The lower deck of a drone's frame joins arms, legs, battery and nose electronics. Positions in mm from the rotor centre, x forward:

- Eight posts above, M3 screws from below: (±52, ±32), (±30, ±46).
- Leg mount below, M3 screws from above: x −36.5 and −2.5, y ±33.5.
- M2.5 threads for hull screws: (88, ±39), (−85, ±34).
- M2.5 threads for boards: x 70 and 118, y ±16.5.
- Four damper necks, 6.5 across: x 64 and 104, y ±24.
- A grommet for a 12 mm hole: (17, −37).

A battery tray, 50 wide, slides on top from the rear, where the hull's floor for it ends at x −94.5. Stay ahead of that, behind x 130 and within y ±55.

A 3 g landing brings 67 N up through the leg mount. Each arm pulls its two posts outward with 44 N. Dry use; 20 a year. Every gram counts.

The arms pull in the plane of the plate, which suits a flat sheet. The landing load bends it between leg mount and posts, and that needs a drop test. I cut it by laser from 1.21 mm 6061-T6, 218 by 102 mm. An arm's 44 N on two M3 screws presses on the holes with only 6 MPa.

A thread cut in this sheet would have under three turns at M2.5. The eight threaded places are therefore 4.2 mm holes for press nuts. The M3 screws pass through 3.4 mm holes into the posts and the leg mount.

Seven windows take out about 17 g. The row down the middle leaves cross bars 9 to 20 mm wide between the windows, and the rims on both sides carry the tray's edges. Window corners are rounded to 4 mm and outer corners to 3 mm, so that no sharp corner starts a crack. The front narrows to 42 mm, past the last board screws.

The model, in CadQuery:

```python
"""Lower plate."""

import cadquery as cq

SIDES = (-1, 1)  # right, left
M3_HOLE = 3.4


def pairs(*spots):
    """Each spot on the right and on the left."""
    return [(x, side * y) for x, y in spots for side in SIDES]


def corners(length, width, x=0):
    return pairs((x - length / 2, width / 2), (x + length / 2, width / 2))


NOSE_SCREWS, TAIL_SCREWS = pairs((88, 39)), pairs((-85, 34))
PLATE_T = 1.21
POST_IN, POST_OUT = (52, 32), (30, 46)
POSTS = pairs(*[(end * x, y) for end in (-1, 1) for x, y in (POST_IN, POST_OUT)])
CLINCH_HOLE = 4.2
LOWER_OUTLINE = [(-94, 40), (-62, 40), (-46, 51), (36, 51), (58, 42), (76, 45), (94, 45), (112, 31), (124, 21)]
LOWER_WINDOWS = [(-73, 0, 30, 38), (-37, 0, 24, 36), (0, 0, 26, 36), (39, 0, 28, 36), (91, 0, 36, 24), (84, -25, 22, 10), (84, 25, 22, 10)]
WIRE_HOLE = 12
FLOW_WAY = (17, -37)  # where the belly's leads pass the lower plate
POWER_X = 94
NOSE_STACK = corners(48, 33)
MOUNT_X = -19.5
MOUNT_Y = 33.5
MOUNT_SPAN = 34
MOUNT_SCREWS = corners(MOUNT_SPAN, 2 * MOUNT_Y, MOUNT_X)
PAN_X = 83
DAMPERS = corners(40, 48, PAN_X + 1)
DAMPER_HOLE = 6.5


def plate(outline, windows, holes, thickness):
    points = [(x, -y) for x, y in outline] + outline[::-1]
    blank = cq.Workplane("XY").polyline(points).close().extrude(thickness).edges("|Z").fillet(3)
    for x, y, length, width in windows:
        window = cq.Workplane("XY").center(x, y).rect(length, width).extrude(thickness).edges("|Z").fillet(4)
        blank = blank.cut(window)
    for d, spots in holes:
        blank = blank.faces(">Z").workplane(origin=(0, 0, 0)).pushPoints(spots).hole(d)
    return blank


LOWER_NUTS = NOSE_SCREWS + TAIL_SCREWS
NOSE_NUTS = [(POWER_X + x, y) for x, y in NOSE_STACK]

holes = [(M3_HOLE, POSTS + MOUNT_SCREWS), (CLINCH_HOLE, LOWER_NUTS + NOSE_NUTS), (DAMPER_HOLE, DAMPERS), (WIRE_HOLE, [FLOW_WAY])]

result = plate(LOWER_OUTLINE, LOWER_WINDOWS, holes, PLATE_T)
```
